A drone's speed controller sits under each motor and must shed its heat. This part cools it from below and also carries the spray nozzles. Datum: the rotor's axis and the underside of the controller's plate, x outward.

- Plate: x = -38 to 50, 62 wide; M4 screws pass at x = -31 and 44, y = ±22, and go on up into the motor mount, also 62 wide
- Capacitors, potted against water, hang 14.5 mm below the plate, x = -11 to 23, 31 wide in all
- The nozzle post hangs on the axis: a hexagon 22.2 across flats, with an M6 thread in its top; it mustn't turn
- Heat: 100 W in air of 40 °C; capacitors bear 105 °C
- Downwash passes from above, about 40 W/m²K
- Knock: 100 N at the nozzles, 113 mm below the post's top
- Stay inside the motor's 58 mm radius
- Dust, spray, hose-down; 1,600 a year

To keep the rise near 35 K, 100 W needs about 3 W/K, so some 0.08 m² of surface at 40 W/m²K. Only fins give that inside a 58 mm radius.

The downwash comes from above, so the fins stand upright and the part is a 63 mm length of finned 6063 extrusion. Each side has ten fins, 1.2 thick at a pitch of 5.7, ending at radius 57. They rise 20 mm beside the mount for more area. Their gaps are 8.3 times as deep as wide, near what a die can do.

Two walls bear on the plate and draw its heat. Milling opens a 34 mm wide room between them, 1.5 mm clear of the capacitors on each side. Both ends stay open, so air passes and spray drains.

The profile's solid core is milled down to a 2.5 mm floor for the post's screw. A 3 mm deep socket below it holds two of the hexagon's flats. Ears 3 mm thick take the M4 screws.

The part in FreeCAD (millimetres):

```python
"""Pod."""

import math
import FreeCAD as App
import Part
from FreeCAD import Vector

CLEAR = {3: 3.4, 4: 4.5, 5: 5.5, 6: 6.6}

MOUNT_W = 62
POD_SCREWS = [(x, y) for x in (-31, 44) for y in (22, -22)]
MOTOR_D = 116
FIN_COUNT, FIN_FIRST, FIN_PITCH, FIN_T, FIN_ROOT_R = 10, -19, 5.7, 1.2, 0.8
FIN_X = [FIN_FIRST + k * FIN_PITCH for k in range(FIN_COUNT)]
FIN_REACH, FIN_RISE = MOTOR_D / 2 - 1, 20  # the fins rise beside the mount
POD_FLANGE_T, POD_H, POD_WALL, POD_FLOOR, POD_SOCKET_H = 3, 40, 2, 2.5, 3
POD_L, POD_INSIDE, POD_CORE = FIN_RISE + POD_H + POD_SOCKET_H, 35, 28
POD_SEAT_W, POD_ROOM_W = MOUNT_W + 1, POD_INSIDE - 1  # for the controller's plate and for its capacitors
POD_EAR_R, POD_EAR_ROOT = 4.5, 1.5
POD_EAR_X = (FIN_X[0] - POD_EAR_ROOT, FIN_X[-1] + POD_EAR_ROOT)
POD_SOCKET_PLAY, POD_SOCKET_L, POD_SOCKET_R = 0.4, 30, 5
POST_HEX = 22.225


def finned_wall():
    """The profile of one finned wall with a lug at each end."""
    def at(x, y):
        return Vector(x, y, FIN_RISE)

    (x0, y), (x1, _) = POD_SCREWS[::2]
    low, high = y - POD_EAR_R, y + POD_EAR_R
    wall = POD_INSIDE / 2 + POD_WALL
    half, r = FIN_T / 2, FIN_ROOT_R
    mid = r * (1 - math.sqrt(0.5))

    start, here = at(x0, low), at(x0, high)
    outline = [Part.Arc(start, at(x0 - POD_EAR_R, y), here)]
    for x in FIN_X:
        tip = math.sqrt(FIN_REACH ** 2 - x ** 2)
        left = high if x == FIN_X[0] else wall
        right = high if x == FIN_X[-1] else wall
        a, b = at(x - half - r, left), at(x - half, left + r)
        c, d = at(x - half, tip - half), at(x + half, tip - half)
        e, f = at(x + half, right + r), at(x + half + r, right)
        outline += [
            Part.LineSegment(here, a),
            Part.Arc(a, at(x - half - mid, left + mid), b),
            Part.LineSegment(b, c),
            Part.Arc(c, at(x, tip), d),
            Part.LineSegment(d, e),
            Part.Arc(e, at(x + half + mid, right + mid), f),
        ]
        here = f
    outline += [
        Part.LineSegment(here, at(x1, high)),
        Part.Arc(at(x1, high), at(x1 + POD_EAR_R, y), at(x1, low)),
        Part.LineSegment(at(x1, low), start),
    ]
    return Part.Face(Part.Wire([g.toShape() for g in outline]))


def pod_socket():
    """Its sides take two flats of the post and keep it from turning."""
    w = POST_HEX + POD_SOCKET_PLAY
    socket = Part.makeBox(w, POD_SOCKET_L, POD_SOCKET_H, Vector(-w / 2, -POD_SOCKET_L / 2, -POD_H - POD_SOCKET_H))
    return socket.makeFillet(POD_SOCKET_R, [e for e in socket.Edges if e.BoundBox.ZLength > POD_SOCKET_H / 2])


# two finned walls, joined by a core
side = finned_wall().extrude(Vector(0, 0, -POD_L))
core = Part.makeBox(POD_CORE, POD_INSIDE, POD_L, Vector(-POD_CORE / 2, -POD_INSIDE / 2, FIN_RISE - POD_L))
pod = core.multiFuse([side, side.mirror(Vector(0, 0, 0), Vector(0, 1, 0))]).removeSplitter()

pod = pod.cut(Part.makeBox(MOTOR_D, POD_SEAT_W, FIN_RISE, Vector(-MOTOR_D / 2, -POD_SEAT_W / 2, 0)))
room_h = POD_H - POD_FLOOR
pod = pod.cut(Part.makeBox(MOTOR_D, POD_ROOM_W, room_h, Vector(-MOTOR_D / 2, -POD_ROOM_W / 2, -room_h)))  # leaves a floor of the core
for x in (POD_EAR_X[0] - MOTOR_D, POD_EAR_X[1]):
    pod = pod.cut(Part.makeBox(MOTOR_D, MOUNT_W, POD_L, Vector(x, -MOUNT_W / 2, -POD_FLANGE_T - POD_L)))  # leaves an ear of each lug
pod = pod.cut(pod_socket())
for x, y in POD_SCREWS:
    pod = pod.cut(Part.makeCylinder(CLEAR[4] / 2, POD_FLANGE_T, Vector(x, y, -POD_FLANGE_T)))
pod = pod.cut(Part.makeCylinder(CLEAR[6] / 2, POD_FLOOR, Vector(0, 0, -POD_H)))

result = pod.removeSplitter()
Part.show(result)
```
